Design the plate that closes the gear pocket on one side of a small sewer crawler and carries two wheel bearings; we need 400 a year. From the midpoint between the axles, the turned bearing carriers sit at ±88 mm, each 17.04 mm in diameter with a 21.5 x 0.8 mm inner flange, a 17 x 1 mm O-ring and a 17 mm shaft circlip outside, and seven 3.99 mm gear pins at 22 mm pitch reach 1.8 mm into the plate. The anodised aluminium body offers a seat 221 mm long, from 19.5 mm below the axles to 22.6 mm above, sunk 3.42 mm below its side face, with an O-ring round the pocket (a round-ended slot, 203.1 x 27.1 mm along the cord's middle line, centred between the axles) and M2.5 threads at 0, ±45 and ±90 mm, 19 mm above and 16 mm below the axles. Expect 1 bar from inside, grit outside and 140 N at each bearing; the crawler pulls by its weight, so mass is welcome.

Grit, sewage and welcome mass all point to stainless. I cut 304 sheet by laser and mill the seats, pin sockets and counterbores. At 3.42 mm it lies flush with the body. Wet stainless eats at bare aluminium, so the plate is bedded on the anodised seat in barrier paste.

Each carrier gets a 17 mm bore, a flange recess 0.8 mm deep and an O-ring gland of 19.6 mm behind it, 0.75 mm deep, which squeezes the 1 mm cord by 25%. Outside, a spot face 3.25 mm from the inner face seats the circlip, so its play doesn't depend on the sheet's thickness.

Seven pins can't all locate one plate. One end pin has a 4.03 mm hole, the other end pin a slot of that width, and the five between stand free in 4.2 mm sockets. All are 2.5 mm deep and blind, so they can't leak.

The pressure lifts the plate with about 535 N, or 54 N a screw. The counterbores leave 0.82 mm under each head, which that load shears at about 5 MPa.

The model, in CadQuery:

```python
"""Side plate. The inner face lies on z = 0, the axles on the x axis."""

import cadquery as cq

CLEARANCE = {2.5: 2.9, 3: 3.4, 4: 4.5}
SMALL = 2.5
LENGTH = 221
UNDERSIDE_Z = 13.5
CORNER_CHAMFER = 1
WHEELBASE, AXLE_Z = 176, 33
AXLE_X = WHEELBASE / 2
PLATE_L, PLATE_H, PLATE_T = LENGTH - 2 * CORNER_CHAMFER, 42, 3.42
PLATE_Z = UNDERSIDE_Z + PLATE_H / 2
PLATE_RISE = PLATE_Z - AXLE_Z  # the plate's middle above the axles
PLATE_SCREW_PITCH, PLATE_SCREW_ROWS = 45, 35
PLATE_SCREWS = [(k * PLATE_SCREW_PITCH, PLATE_RISE + s * PLATE_SCREW_ROWS / 2) for s in (-1, 1) for k in range(-2, 3)]
PLATE_BORE_D = 5.5
PLATE_BORE_DEPTH = 2.6
PLATE_BORE_CHAMFER, PLATE_CHAMFER = 0.4, 0.15
THIN_GROOVE_W = 1.3
THIN_GROOVE_DEPTH = 0.75
MODULE = 1
GEAR_TEETH = 22
GEAR_SPACING = MODULE * GEAR_TEETH
IDLER_XS = [AXLE_X - k * GEAR_SPACING for k in range(1, WHEELBASE // GEAR_SPACING)]
BEARING = (4, 9, 4)  # 684, on which each gear turns on its pin: bore, outside, width
PIN_D = BEARING[0]
PIN_SOCKET_DEPTH, PIN_HOLE_CHAMFER = 2.5, 0.15
PIN_SOCKET_D, PIN_SLOT_L, PIN_FREE_D = PIN_D + 0.03, 4.8, 4.2  # the end pins locate the plate in a hole and a slot; the others stand free
CARRIER_D = 17
CARRIER_FLANGE_D, CARRIER_FLANGE_T, CARRIER_FLANGE_PLAY = 21.5, 0.8, 0.2
CARRIER_GLAND_D, CARRIER_SEAT_CHAMFER = CARRIER_D + 2 * THIN_GROOVE_W, 0.15
CLIP_SEAT_D, CLIP_SEAT_Z = 24.5, 3.25  # spot-faced, so that the clip's play doesn't depend on the sheet's thickness

plate = (
    cq.Workplane("XY")
    .center(0, PLATE_RISE)
    .rect(PLATE_L, PLATE_H)
    .extrude(PLATE_T)
    .faces(">Z").edges().chamfer(PLATE_CHAMFER)
    .faces(">Z").workplane(origin=(0, 0, 0))
    .pushPoints(PLATE_SCREWS)
    .cboreHole(CLEARANCE[SMALL], PLATE_BORE_D, PLATE_BORE_DEPTH)
    .faces(">Z").edges("%CIRCLE").chamfer(PLATE_BORE_CHAMFER)
)

# for each carrier: seat, flange recess, O-ring gland and the circlip's spot face
axles = [(-AXLE_X, 0), (AXLE_X, 0)]
gland_z = CARRIER_FLANGE_T + THIN_GROOVE_DEPTH
plate = (
    plate
    .faces("<Z").workplane(origin=(0, 0, 0)).pushPoints(axles).hole(CARRIER_D)
    .faces("<Z").workplane(origin=(0, 0, 0)).pushPoints(axles)
    .hole(CARRIER_FLANGE_D + CARRIER_FLANGE_PLAY, CARRIER_FLANGE_T)
    .faces("<Z").workplane(origin=(0, 0, 0)).pushPoints(axles).hole(CARRIER_GLAND_D, gland_z)
    .edges("%CIRCLE")
    .filter(lambda e: abs(e.Center().z - gland_z) < 0.01 and abs(e.radius() - CARRIER_D / 2) < 0.01)
    .chamfer(CARRIER_SEAT_CHAMFER)
    .faces(">Z").workplane(origin=(0, 0, 0)).pushPoints(axles).hole(CLIP_SEAT_D, PLATE_T - CLIP_SEAT_Z)
)

# sockets for the idler pins
reach = IDLER_XS[0] + PIN_SLOT_L
plate = (
    plate
    .faces("<Z").workplane(origin=(0, 0, 0))
    .pushPoints([(IDLER_XS[0], 0)]).hole(PIN_SOCKET_D, PIN_SOCKET_DEPTH)
    .faces("<Z").workplane(origin=(0, 0, 0))
    .pushPoints([(x, 0) for x in IDLER_XS[1:-1]]).hole(PIN_FREE_D, PIN_SOCKET_DEPTH)
    .faces("<Z").workplane(origin=(0, 0, 0))
    .pushPoints([(IDLER_XS[-1], 0)]).slot2D(PIN_SLOT_L, PIN_SOCKET_D).cutBlind(-PIN_SOCKET_DEPTH)
    .faces("<Z")
    .edges(cq.selectors.BoxSelector((-reach, -PIN_D, -0.1), (reach, PIN_D, 0.1)))
    .chamfer(PIN_HOLE_CHAMFER)
)

result = plate
```
